Four fingers pull this handle of one-hand pruning shears toward the palm with up to 300 N, centred at x = 102 from the pivot (x toward the tail, y toward the palm, z = 0 on the blade's inner face); 400,000 are needed a year. It holds the cutting blade's steel tang, 2.8 mm thick at z = -2.8 to 0, which runs to x = 98 between y = -25 and -7, and it seats a coil spring, 8.4 mm outside and 6.6 mm inside, at (33, -12.5), whose other end leans as the handle swings 35° open. The other handle shows it a flat face at y = 1 from x = 21 to 47, broken by the spring's pocket as far as x = 41 and by a drain hole at x = 42.3 to 45.5, z = -3.8 to -0.7, on which it must end the stroke 2.5° past the drawn, locked position, even when the jaws are empty, and wet, gloved fingers must not slip toward the blades.

Glass-filled polyamide, PA6-GF30, moulded round the tang makes the grip and the joint in one shot; the tang's bends stop it pulling out.

- **Fingers:** a forefinger rest with four grooves lies ahead of a bump at about x = 41, which keeps the other fingers back. The tail turns down behind the last finger.
- **Stop:** a pad at x = 41.2 to 45.8 stands at y = -1, so the 2 mm gap closes after 2.5°. Its face leans by that angle and lands flat. An empty squeeze puts 300 × 102 ÷ 43.5 = 700 N on it, about 25 MPa on the area left by the hollows of both handles.
- **Spring:** a peg 6 mm high, 7 mm at the root and 5 mm at the tip, grips the end coil in a pocket 10.5 mm deep. The pocket's front leans out 16° to clear the spring as it tilts.
- **Moulding:** all hollows open toward the other handle, so one side core with 0.6° of draft forms them and the pocket.

The model, in FreeCAD:

```python
"""Lower handle."""

import FreeCAD as App
import Part
from FreeCAD import Vector
from math import cos, degrees, radians, sin, tan

OPEN = 35
DRAFT, CORE_DRAFT = 1.5, 0.6


def turned(x, y, angle):
    a = radians(angle)
    return x * cos(a) - y * sin(a), x * sin(a) + y * cos(a)


LOCK_ANGLE, TRAVEL = 17, 3.8
NOSE_X, NOSE_LOW, NOSE_Y, NOSE_UNDERCUT, HEEL_X, HORN_X = 10, 1, 4, 12, 12.3, 15.7
HORN_R = 1.5


def flank(x):
    """A point on the undercut top of the nose of the shears' lock bar, which the blade's notch and horn are shaped to meet."""
    return x, NOSE_Y + (HEEL_X - x) * tan(radians(NOSE_UNDERCUT))


SPRING_X, SPRING_D, WIRE = 33, 8.4, 0.9
SPRING_LOW = -12.5
PEG_H, PEG_GRIP, PEG_TIP, POCKET_W, POCKET_LEAN = 6, 0.4, 5, 9.4, 16
BLADE_T = 2.8
BLADE_EDGE = [(-49.1, -27.9, 0.5), (-29.5, -30.3, 42), (-5.7, -15, 0.6)]  # sharp back to the hook's throat
BLADE = [
    *BLADE_EDGE, (-7.8, -11.8, 1.8), (-4.2, -9.6, 1.8), (-0.5, -15.8, 3),  # wire notch
    (6.5, -16.8, 50), (16.5, -17.5, 10),
    (41, -25, 6), (48, -21.5, 6), (75, -19.6, 50), (98, -20.8, 2), (98, -15.8, 2), (66, SPRING_LOW, 50), (27, SPRING_LOW, 4), (21.8, -7, 2),  # tang
    (16.3, -6.8, 2), (15.8, -3.5, 2),
    *[(*turned(*p, LOCK_ANGLE), 0.5) for p in [(HEEL_X, NOSE_LOW - 1), (NOSE_X - 0.8, NOSE_LOW - 1), flank(NOSE_X - 0.8), flank(HEEL_X)]],  # lock notch
    (*turned(HEEL_X + 0.4, NOSE_Y, LOCK_ANGLE + OPEN / 2), 10),  # rim that bars the lock while open
    *[(*turned(x, flank(x - TRAVEL)[1], LOCK_ANGLE + OPEN), r) for x, r in [(HEEL_X + 0.3, HORN_R), (HORN_X, 0.6)]],  # stop horn
    (5.8, 16, 0.6), (-11.5, 10.1, 50), (-31, -8.8, 100), (-43, -21.6, 8), (-48.6, -22.9, 1.5), (-49.8, -25.9, 2),
]
BORE = 8
FORM_Z = 9
LOWER_RIDGE, LOWER_SLOPES = [(5, -26, 6.2), (20, -16, 7.1), (35, -12.7, 7.3), (55, -11.7, 7.3), (80, -9.5, 7.5), (110, -13, 7.3), (145, -25, 6.2)], (8, 3)
UPPER_FACE, LOWER_FACE = 1, -2
LOWER_BACK = [(134.5, -37), (132.3, -33.5), (130, -31.8), (125, -30), (110, -26), (95, -23.7), (80, -22.9), (65, -23.5), (52, -25), (46, -26.4), (39.5, -30.5)]
FINGER_REST = [(41.5, -30.5), (36, -26), (30, -23.6), (22, -22), (16, -22.8), (10, -25)]
LOWER_EDGES = [
    (LOWER_BACK, (4.4, 11.5, 5.5)),
    ([(46.5, -27.2), (41, -28.4), (35.5, -26.8)], (3.8, 9, 4)),  # finger bump
    (FINGER_REST, (5, 8, 6)),
    ([(16, -25.5), (9.5, -19)], (5, 4, 1.5)),
    ([(9.5, -22.7), (14, -17.2), (18, -12.4), (20.7, -7.2), (22.2, -2.3), (22.8, 0.5)], (5.8, 3, 1.2)),  # front
    ([(20, LOWER_FACE), (52, LOWER_FACE)], (5.9, 3.5, 0.8)),
    ([(48.3, 0.5), (49.2, -2.5), (52, -7.5), (57, -9.8), (65, -9.7), (75, -9.8), (90, -11), (105, -13.6), (120, -17.8), (130, -22.5), (135, -26.9),
      (136.9, -31.3), (136.2, -33.7), (134, -34.7), (131, -34.5)], (5.7, 2, 1.5)),  # inner side and tip
]
FINGER_GROOVES = (22, 4, 0.8)
GROOVE_PITCH = 3.1
GROOVE_SWEEP = 12
PAD_FROM, PAD_TO, PAD_Y = 41.2, 45.8, -1
PAD_W = 11
SHUT = -degrees((UPPER_FACE - PAD_Y) / PAD_TO)
CORE_L = 35
LOWER_HOLLOWS = [
    (16.5, -18.8, 21.3, -18.5, 1.2, 4.4), (23.6, -18.7, 28.6, -19.7, 1.2, 4.4),  # ahead of the spring
    (31.6, -20.3, 34.4, -21, -1.2, 1.7), (39.3, -22.5, 42.7, -22.5, -2.5, 4.2),  # through its peg and behind it
    (PAD_TO + 0.3, -20.8, 61.5, -19.6, -2.5, 4), (63.7, -19.4, 78.5, -19, -1.4, 4), (80.7, -19, 95.6, -19.7, -1.4, 4),  # beside the tang
    (99.6, -20.6, 115, -23.7, -3.9, 3.9), (117.2, -24.3, 132, -29.6, -3.9, 3.9),  # behind the tang
]


def outline(corners, place=App.Placement()):
    """A closed wire through corners (x, y, radius), each rounded to its radius."""
    points = [place.multVec(Vector(x, y, 0)) for x, y, _ in corners]
    arcs = []
    for i, (p, corner) in enumerate(zip(points, corners)):
        r = corner[2]
        back = (points[i - 1] - p).normalize()
        ahead = (points[(i + 1) % len(points)] - p).normalize()
        half = back.getAngle(ahead) / 2
        mid = p + (back + ahead).normalize() * (r / sin(half) - r)
        arcs.append((p + back * (r / tan(half)), mid, p + ahead * (r / tan(half)), r))
    edges = []
    for i, (start, mid, end, r) in enumerate(arcs):
        edges.append(Part.LineSegment(arcs[i - 1][2], start).toShape())
        if r:
            edges.append(Part.Arc(start, mid, end).toShape())
    return Part.Wire(edges)


def spline(points):
    curve = Part.BSplineCurve()
    curve.interpolate([Vector(x, y, 0) for x, y in points])
    return curve.toShape()


def across(path, u=0):
    """The plane square to a path: x to its right, y along z."""
    along = path.tangentAt(u)
    up = Vector(0, 0, 1)
    return App.Placement(path.valueAt(u), App.Rotation(along.cross(up), up, along * -1))


def place_at(path, x):
    """The parameter at which a path, which runs towards -x, reaches that x."""
    low, high = path.ParameterRange
    for _ in range(40):
        u = (low + high) / 2
        if path.valueAt(u).x > x:
            low = u
        else:
            high = u
    return (low + high) / 2


def above(body, origin, normal):
    """The part of a body on the normal's side of a plane that stands along z."""
    waste = Part.makeBox(50, 200, 200, Vector(-50, -100, -100))
    waste.Placement = App.Placement(origin, App.Rotation(Vector(1, 0, 0), normal))
    return body.cut(waste)


def drafted_block(x0, y0, x1, y1, r, length, place):
    """A block on a rounded rectangle, which narrows by the core's draft along its length."""
    ends = []
    for z in (0, length):
        d = z * tan(radians(CORE_DRAFT))
        corners = [(x0 + d, y0 + d, r - d), (x1 - d, y0 + d, r - d), (x1 - d, y1 - d, r - d), (x0 + d, y1 - d, r - d)]
        ends.append(outline(corners, place * App.Placement(Vector(0, 0, z), App.Rotation())))
    return Part.makeLoft(ends, True, True)


def make_cutting_blade():
    blade = Part.Face(outline(BLADE)).extrude(Vector(0, 0, -BLADE_T))
    return blade.cut(Part.makeCylinder(BORE / 2, BLADE_T, Vector(0, 0, -BLADE_T)))


def edge_form(points, land, reach, radius):
    """The waste along one edge of a handle: it leaves a drafted land, a radius and a flank on each side."""
    path = spline(points)
    half = [(land * tan(radians(DRAFT)), land, radius), (reach, FORM_Z, 0), (-1.5, FORM_Z, 0)]
    form = outline([(0, 0, 0), *half, *[(x, -z, r) for x, z, r in half[::-1]]], across(path))
    return Part.Wire([path]).makePipeShell([form], True, False)


def grip(ridge, slopes, edges):
    """A handle's outer body: a slab with two facets a side, cut out by the forms of its edges."""
    forms = [edge_form(points, *form) for points, form in edges]
    below, above_ridge = (24 * tan(radians(s)) for s in slopes)
    sections = []
    for x, y, w in ridge:
        half = [(y - 24, w - below), (y, w), (y + 24, w - above_ridge)]
        section = [(v, -z) for v, z in half] + half[::-1]
        sections.append(Part.makePolygon([Vector(x, v, z) for v, z in section + section[:1]]))
    slab = Part.makeLoft(sections, True, False, False, 8).cut(forms)
    return min(slab.Solids, key=lambda s: s.Volume)  # the larger solid is the waste round it


def grooves(points, first, count, radius):
    """Grip grooves across an edge, which run out down its sides."""
    path = spline(points)
    disc = Part.Face(Part.Wire([Part.makeCircle(radius, Vector(GROOVE_SWEEP, 0, 0), Vector(0, 1, 0))]))
    ring = disc.revolve(Vector(0, 0, 0), Vector(0, 0, 1), 100)
    turn = App.Placement(Vector(GROOVE_SWEEP - radius / 4, 0, 0), App.Rotation(Vector(0, 0, 1), 130))
    marks = []
    for k in range(count):
        mark = ring.copy()
        mark.Placement = across(path, place_at(path, first + k * GROOVE_PITCH)) * turn
        marks.append(mark)
    return marks


def hollow(x0, y0, x1, y1, z0, z1):
    """A drafted pocket that opens from its rounded floor along y."""
    grow = CORE_L * tan(radians(CORE_DRAFT))
    mouth = App.Placement(
        Vector((x0 + x1) / 2, (y0 + y1) / 2 + CORE_L, (z0 + z1) / 2),
        App.Rotation(Vector(1, 0, 0), Vector(0, 0, 1), Vector(0, -1, 0)),
    )
    w, h = (x1 - x0) / 2 + grow, (z1 - z0) / 2 + grow
    r = min((z1 - z0) * 0.45, 1.4) + grow
    pocket = drafted_block(-w, -h, w, h, r, CORE_L + 6, mouth)
    pocket = above(pocket, Vector(x0, y0, 0), Vector(y0 - y1, x1 - x0, 0))
    floor = min(pocket.Faces, key=lambda f: f.CenterOfMass.y)
    return pocket.makeFillet(min((z1 - z0) * 0.3, 0.8), floor.Edges)


def lower_body():
    handle = grip(LOWER_RIDGE, LOWER_SLOPES, LOWER_EDGES)
    for mark in grooves(FINGER_REST, *FINGER_GROOVES):
        handle = handle.cut(mark)
    # the stop pad leans so that it lands flat
    lean = App.Placement(Vector(PAD_TO, PAD_Y, 0), App.Rotation(Vector(0, 0, 1), SHUT))
    length = PAD_TO - PAD_FROM
    pad = drafted_block(-length, -3, 0, 0, 0.3, PAD_W / 2, lean)
    return handle.fuse(pad).fuse(pad.mirror(Vector(0, 0, 0), Vector(0, 0, 1)))


def lower_core():
    """The ribbed hollows of a handle, and the spring's pocket round its peg. The pocket's front leans out, where the open spring bends."""
    pocket = hollow(SPRING_X - 12, SPRING_LOW, SPRING_X + POCKET_W / 2, SPRING_LOW, -POCKET_W / 2, POCKET_W / 2)
    peg = Part.makeCone((SPRING_D - 2 * WIRE + PEG_GRIP) / 2, PEG_TIP / 2, PEG_H, Vector(SPRING_X, SPRING_LOW, 0), Vector(0, 1, 0))
    core = above(pocket, Vector(SPRING_X - POCKET_W / 2 + 0.2, SPRING_LOW, 0), Vector(*turned(1, 0, POCKET_LEAN), 0)).cut(peg)
    for row in LOWER_HOLLOWS:
        core = core.fuse(hollow(*row))
    return core


result = lower_body().cut(make_cutting_blade()).cut(lower_core()).removeSplitter()
Part.show(result)
```
